Two posts with their inner faces 210 mm apart are tied together at each end of a vertical lead screw, which turns midway between them in 12 × 28 × 8 ball bearings: two at the lower tie, which take thrust, and one at the upper, which must float. From the screw's axis, with x toward the posts, the ties also carry M4 screws of a bearing retainer at x = ±20, M6 buffers at ±39, an M8 × 1 limit switch at 58, and M5 screws at (±74, ±14) for the motor's posts below or a stay above. Each post is held by two M6 screws at y = ±12 and a 5 mm dowel between them. The thrust peaks at 1000 N either way, indoors, and 40 ties are needed a year.

One shape serves both ends, so there is one program and one set-up plan for all 40. It is milled from 6061, 210 × 50 × 20, because bearing seat, dowel holes and end faces must be true to each other.

The 28 seat is 16 deep: two bearings fill it at the bottom, and at the top a single one has room to float. Below it a 26 throat leaves a 1 mm shoulder that touches only the outer ring.

Taken as a simple beam, 1000 N in the middle gives 52,500 N·mm. Beside the seat 22 mm of width remains, so Z is about 1470 mm³ and the stress 36 MPa, far below yield.

The M6 threads in the ends are 18 deep and stop short of the M5 holes at 74. All taps from above go right through, so each serves a part on either face.

The part in build123d (millimetres):

```python
"""Mast bar. Ties the uprights and seats the lead screw's 6001 bearings; the same piece at both ends of the screw."""

from build123d import *

MAST_X = 120
UPRIGHT = (30, 50, 5)
MAST_INNER = MAST_X - UPRIGHT[0] / 2
BAR_T = 20
BAR_SCREWS = 24
BAR_THREAD = 18
BAR_DOWEL, BAR_DOWEL_DEEP = (5, 12), 8
BUFFER_X = 39
LIFT_BEARING = (12, 28, 8)
BAR_THROAT = 26
RETAINER_SCREWS = 40
BAR_POSTS = (148, 28)
LIMIT_X = 58
UP = (Align.CENTER, Align.CENTER, Align.MIN)
DOWN = (Align.CENTER, Align.CENTER, Align.MAX)
DRILL_POINT = 0.6  # its length over its radius


def rod(place, d, start, end):
    """A cylinder along the z of a place."""
    return Solid.make_cylinder(d / 2, end - start, Plane(place).offset(start))


def facing(point, way, across=None):
    """A place whose z points along way."""
    way = Vector(way)
    return Location(Plane(point, x_dir=across or (Vector(0, 0, 1).cross(way) if abs(way.normalized().Z) < 0.99 else (1, 0, 0)), z_dir=way))


def grid(dx, dy, x=0, y=0):
    return [(x + i * dx / 2, y + j * dy / 2) for i in ((-1, 1) if dx else (0,)) for j in ((-1, 1) if dy else (0,))]


DOWEL_SPARE = 1


def dowel_hole(place, d, deep):
    """Reamed a little deeper than the pin goes, and drilled deeper still."""
    r, drilled = d / 2 - 0.1, deep + 2 * DOWEL_SPARE
    point = Solid.make_cone(r, 0, r * DRILL_POINT, Plane(place * Rot(180, 0, 0)).offset(drilled))
    return rod(place, d, -deep - DOWEL_SPARE, 1).fuse(rod(place, 2 * r, -drilled, 0), point)


BAR_TAPS = {4: grid(RETAINER_SCREWS, 0), 5: grid(*BAR_POSTS), 6: grid(2 * BUFFER_X, 0), 8: [(LIMIT_X, 0)]}  # the M8 is fine, for a switch
BAR_ENDS = [facing((side * MAST_INNER, y, BAR_T / 2), (side, 0, 0)) for side in (-1, 1) for y in (-BAR_SCREWS / 2, BAR_SCREWS / 2)]
BAR_DOWEL_SEATS = [facing((side * MAST_INNER, 0, BAR_T / 2), (side, 0, 0)) for side in (-1, 1)]

with BuildPart() as bar:
    Box(2 * MAST_INNER, UPRIGHT[1], BAR_T, align=UP)
    with Locations((0, 0, BAR_T)):
        CounterBoreHole(BAR_THROAT / 2, LIFT_BEARING[1] / 2, 2 * LIFT_BEARING[2])
    chamfer(bar.edges().filter_by(GeomType.CIRCLE).sort_by(Axis.Z)[-1], 0.4)
    for d, points in BAR_TAPS.items():
        with Locations(*points):
            Hole(d / 2)
    with Locations(*BAR_ENDS):
        Cylinder(3, BAR_THREAD, align=DOWN, mode=Mode.SUBTRACT)  # M6
        Cylinder(2.5, BAR_THREAD + 3, align=DOWN, mode=Mode.SUBTRACT)
    add([dowel_hole(place, BAR_DOWEL[0], BAR_DOWEL_DEEP) for place in BAR_DOWEL_SEATS], mode=Mode.SUBTRACT)

result = bar.part
```
